Users of a microtube centrifuge also want to spin single 0.2 ml tubes. Design an adapter that lets one such tube run in a place made for a 1.5 ml tube.
- The place is an 11 mm hole with a flat seat, 13.4 mm across, round its mouth. The seat's centre is 21.7 mm from the rotor's axis. The hole is free to 30 mm below the seat, and its outer side is backed from 8 to 18 mm below it.
- The 0.2 ml tube needs a conical hole, 6.2 mm across at the mouth, with 17° between its sides and 13 mm deep.
- At 7000 rpm the hole leans 45°, tip outward. A filled tube weighs about 0.4 g, with its centre at most 30 mm from the axis.
- Adapters go in and out by hand. They must weigh alike, since opposite places may differ by only 0.1 g, tubes included.
- They meet water, detergent and 70% ethanol at 5 to 40 °C.
- Each centrifuge comes with eight, which makes 160,000 a year.

The adapter copies the outside of a large tube and the hole for a small one. A 13 mm flange, 1.2 mm thick, hangs on the seat. The sleeve below it is 10.8 mm across, so it slides freely in the 11 mm hole. With 16 mm of total length it reaches well into the part of the hole that is backed.

At speed the small tube pulls outward with at most 0.0004 x 0.03 x 733² = 6.4 N. At 45° that is 4.5 N along the hole and 4.5 N across it. The tube wedges in the cone, which is open at the bottom, so its tip carries nothing. Four ribs help to pass the sideways part from the cone to the sleeve.

A solid plug would be heavy and slow to cool, and would sink. Below a 4.5 mm collar the body is therefore cored out, which leaves a cone and a sleeve with walls of 0.8 to 1 mm. Polypropylene withstands the cleaning agents. At 160,000 a year a mould with several cavities pays, provided they are matched so that the pieces weigh alike.

The part in FreeCAD (millimetres):

```python
"""PCR adapter."""

import FreeCAD as App
import Part
from FreeCAD import Vector
from math import radians, tan

FINE_DRAFT = 0.6
TUBE_D = 10.8
RIM_D = 13
RIM_T = 1.2
ADAPTER_L = 16
PCR_MOUTH, PCR_CONE, PCR_DEPTH = 6.2, 17, 13  # standard hole for a 0.2 ml tube
PCR_WALL, PCR_COLLAR, PCR_RIBS = 0.9, 4.5, 4


def adapter(bore):
    """A sleeve that hangs in a 1.5 ml hole by its flange; origin on top of the flange."""
    profile = bore + [
        (TUBE_D / 2 - 0.5, -ADAPTER_L),
        (TUBE_D / 2 - 0.15, 1 - ADAPTER_L),
        (TUBE_D / 2, -RIM_T),
        (RIM_D / 2, -RIM_T),
        (RIM_D / 2, 0),
    ]
    points = [Vector(r, 0, z) for r, z in profile]
    face = Part.Face(Part.makePolygon(points + points[:1]))
    return face.revolve(Vector(0, 0, 0), Vector(0, 0, 1), 360)


def pcr_cone(depth, wall=0):
    """A point of the standard hole for a 0.2 ml tube, or of a face so far outside it."""
    return PCR_MOUTH / 2 - depth * tan(radians(PCR_CONE / 2)) + wall, -depth


def rib_section(z, grow=0):
    """The outline of the rib on +x at height z, grown on all sides."""
    x1, x2 = 0.5 - grow, TUBE_D / 2 - 0.5 + grow
    y = PCR_WALL / 2 + grow
    return Part.makePolygon([
        Vector(x1, -y, z),
        Vector(x2, -y, z),
        Vector(x2, y, z),
        Vector(x1, y, z),
        Vector(x1, -y, z),
    ])


rib_h = PCR_DEPTH - RIM_T
rib = Part.makeLoft(
    [rib_section(-PCR_DEPTH), rib_section(-RIM_T, rib_h * tan(radians(FINE_DRAFT)))],
    True,  # solid
    True,  # ruled
)
core = Part.makeCone(
    pcr_cone(PCR_DEPTH, PCR_WALL / 2)[0],
    pcr_cone(0, PCR_WALL / 2)[0],
    PCR_DEPTH,
    Vector(0, 0, -PCR_DEPTH),
)
rib = rib.cut(core)
ribs = [rib.rotated(Vector(0, 0, 0), Vector(0, 0, 1), i * 360 / PCR_RIBS) for i in range(PCR_RIBS)]

sleeve = adapter([
    pcr_cone(0),
    pcr_cone(PCR_DEPTH),
    pcr_cone(PCR_DEPTH, PCR_WALL),
    pcr_cone(PCR_COLLAR, PCR_WALL),
    (4.35, -PCR_COLLAR),
    (4.47, -ADAPTER_L),
])

result = sleeve.multiFuse(ribs).removeSplitter()
Part.show(result)
```
